Three Hall sensors must stand upright on a motor's circuit board, at exact angles round a spinning magnet. Datum: the board's face at z = 0, with the motor's axis at its centre.

- Sensors: 1.5 mm thick, 4 mm wide, 3 mm high, centred at radius 14 and at 210°, 270° and 330°, flat side to the axis. Each has three leads, 1.27 mm apart, that go down through the board.
- Magnet: 22 mm across, turning at z = 0.9 to 4.4; the sensors should stand level with it.
- Board: 1.6 mm thick, with two 1.5 mm locating holes at radius 14.15, 240° and 300°.
- A bearing hub ends 5.9 mm above the board.
- The motor runs up to 80 K warm. 5,000 a year.

One moulding for all three sensors fixes their spacing in the tool and not by hand at the soldering bench. PA6-GF30 stays stiff when the motor is warm.

The base is an arc of 148 degrees, 1.2 mm thick, from radius 12.3 to 16. That clears the magnet by 1.3 mm. It lifts the sensors to z = 1.2 to 4.2, within the magnet's height.

Each sensor stands in a tower 28 degrees wide, in a pocket with 0.15 mm of play all round. The tower ends at 4.2 mm, level with the sensor's top and 1.7 mm below the bearing hub. A slot in the pocket's floor passes the three leads.

Two pegs, 1.3 mm across and 1 mm long, set the holder in the board's holes and stay within its thickness. The tool parts at the foot, and the towers have 1 degree of draft.

The model, in OpenSCAD:

```openscad
// Sensor holder. Three pockets on an arc, with two pegs for the board.

$fn = 180;
eps = 0.01;

DRAFT = 1;
HALL_ANGLE = 270;
HALL_AT = 14;
HALL_STEP = 60;
HALL_BODY = [1.5, 4, 3];
HALL_PITCH = 1.27;
HOLDER_R0 = 12.3;
HOLDER_R1 = 16;
HOLDER_T = 1.2;
HOLDER_H = 4.2;
HOLDER_ARC = 148;
TOWER_ARC = 28;
PEG_D = 1.3;
PEG_L = 1;
POCKET_PLAY = 0.3;

HALL_ANGLES = [for (k = [-1, 0, 1]) HALL_ANGLE + HALL_STEP * k];
PEG_ANGLES = [for (k = [-1, 1]) HALL_ANGLE + HALL_STEP * k / 2];

thick = HALL_BODY[0];
wide = HALL_BODY[1];

// Ring sector at full height, with drafted walls above the base.
module sector() {
    inset = (HOLDER_H - HOLDER_T) * tan(DRAFT);
    rotate([0, 0, HALL_ANGLE - HOLDER_ARC / 2])
        rotate_extrude(angle = HOLDER_ARC)
            polygon([
                [HOLDER_R0, 0],
                [HOLDER_R1, 0],
                [HOLDER_R1, HOLDER_T],
                [HOLDER_R1 - inset, HOLDER_H],
                [HOLDER_R0 + inset, HOLDER_H],
                [HOLDER_R0, HOLDER_T]
            ]);
}

// Clears the space beside a tower down to the base and drafts the tower's end.
// side is 1 or -1; the cut reaches past the middle of the gap between towers.
module flank(side) {
    reach = 5;
    height = HOLDER_H - HOLDER_T + 1;
    rotate([0, 0, side * TOWER_ARC / 2])
        translate([0, 0, HOLDER_T])
            rotate([90, 0, 90])
                linear_extrude(HOLDER_R1 + 1)
                    polygon([
                        [0, 0],
                        [side * reach, 0],
                        [side * reach, height],
                        [-side * height * tan(DRAFT), height]
                    ]);
}

// Opening for the legs, with the pocket for the sensor body above it.
module pocket() {
    translate([-0.5, -(2 * HALL_PITCH + 1) / 2, -eps])
        cube([1, 2 * HALL_PITCH + 1, HOLDER_T + 2 * eps]);
    translate([-(thick + POCKET_PLAY) / 2, -(wide + POCKET_PLAY) / 2, HOLDER_T])
        cube([thick + POCKET_PLAY, wide + POCKET_PLAY, HOLDER_H]);
}

module holder() {
    difference() {
        sector();
        for (angle = HALL_ANGLES)
            rotate([0, 0, angle]) {
                for (side = [-1, 1])
                    flank(side);
                translate([HALL_AT, 0, 0])
                    pocket();
            }
    }
    for (angle = PEG_ANGLES)
        rotate([0, 0, angle])
            translate([(HOLDER_R0 + HOLDER_R1) / 2, 0, -PEG_L])
                cylinder(d = PEG_D, h = PEG_L + eps);
}

holder();
```
